- Moving plate of a spring-applied motor brake: springs push it onto a friction disc, a magnet pulls it back.
- Datum: shaft axis; the magnet's face lies 6.0 mm from the disc.
- Magnet: ring poles 40 to 64 and 84 to 104 mm across; 420 ampere-turns when hot. It must lift the plate over a 0.2 mm gap when new and 0.4 when worn.
- Six springs of 101 N at radius 47, out of the magnet's face.
- Three fixed posts, 7.0 mm, at radius 47, at 75, 195 and 315°, guide the plate and stop it turning.
- Disc: rubs between 68 and 86 mm. Brake torque 16 N m, half of it on this plate.
- A turning hub, 40.7 mm over its corners, reaches into the middle. The chamber is 120 mm across.
- 20,000 a year.

The plate must carry flux, rub and slide, so it is plain low-carbon steel. S235 is stamped from 6 mm strip and ground on both faces to 5.8 mm, because 6.0 less the 0.2 mm gap is what remains, and the gap depends on it.

That thickness is enough for the flux. At a 0.4 mm gap the inner pole, the smaller one, sees up to about 0.78 T. Its 1,830 mm² gathers into a ring section of 2π x 32 x 5.8 = 1,170 mm², which then carries about 1.2 T, below saturation.

The outside is 104 mm, to cover the outer pole. The 42 mm bore clears the hub's corners by 0.65 mm and still covers nearly all of the inner pole.

Three holes are reamed to 7.14 mm. On 7.0 mm posts they slide freely and allow about 0.2° of turn. At 8 N m each post takes about 57 N, which is light. The springs press on the plain face.

The part in build123d (millimetres):

```python
"""Armature."""

from math import cos, radians, sin
from build123d import *

FIELD_D = 104
BRAKE_R = 47
SPACER_ANGLES = (75, 195, 315)
ARMATURE_T = 5.8
ARMATURE_BORE = 42
GUIDE_D = 7.14


def polar(r, angle):
    return r * cos(radians(angle)), r * sin(radians(angle))


SPACERS_AT = [polar(BRAKE_R, a) for a in SPACER_ANGLES]
thickness = ARMATURE_T
bore = ARMATURE_BORE
hole_d = GUIDE_D

with BuildPart() as ring:
    with BuildSketch():
        Circle(FIELD_D / 2)
        Circle(bore / 2, mode=Mode.SUBTRACT)
        with Locations(*SPACERS_AT):
            Circle(hole_d / 2, mode=Mode.SUBTRACT)
    extrude(amount=thickness)

result = ring.part
```
